The seats and cargo box of a utility vehicle stand on a deck: a hoop of 50 mm square aluminium tube, its two sides 1,060 mm apart between inner faces. Three identical ties join those sides, so 12,000 are needed a year.

Requirements, with y measured from the vehicle's centreline:
- Top and bottom lie level with the hoop, because the box rests on top and brackets are welded below.
- The foremost tie carries the tops of the two rear dampers, at y = ±380. At full bump, each pushes up with 9.2 kN and forward with 5.7 kN, bump rubbers not counted.
- Lengthwise stringers, 50 mm square, meet two of the ties at y = ±270 and hold them fore and aft.
- The rearmost tie carries the box's hinge plates at y = ±276 and ±324.
- Wet, muddy, never repainted.

The damper load settles the wall. Each upward force acts 150 mm in from the hoop, so with the ends taken as free to turn the moment between them is 9,200 × 150 = 1.38 kN·m. With its rounded corners, a 50 × 50 × 5 tube has a section modulus of 11,600 mm³ and sees 119 MPa. With a 3 mm wall it would be 172 MPa, too much beside a weld.

Even 119 MPa is slightly more than the 105 to 115 MPa at which 6061-T6 yields in the heated zone around the damper brackets. The welded ends relieve it, but then take up to 9,200 × 150 × 910 / 1,060 = 1.18 kN·m themselves, or 102 MPa in metal just as soft. The forward push and the bump rubbers come on top, so the joints at the brackets and at the ends must both be tested.

The 50 mm depth follows from lying level with the hoop. The tie is one square-sawn length of 1,060 mm, without holes, since everything on it is welded. The other two ties carry less, but one length and one section keep the saw and the jig simple.

The part in CadQuery (millimetres):

```python
"""Deck tie. x runs along the tube from its end at y = -530 on the vehicle."""

import cadquery as cq

THICK = (50, 50, 5)
DECK_Y = 555

width, height, wall = THICK
length = 2 * DECK_Y - 50

bore = (
    cq.Workplane("YZ")
    .rect(width - 2 * wall, height - 2 * wall)
    .extrude(length)
    .edges("|X")
    .fillet(1)
)

result = (
    cq.Workplane("YZ")
    .rect(width, height)
    .extrude(length)
    .edges("|X")
    .fillet(wall + 1)
    .cut(bore)
)
```
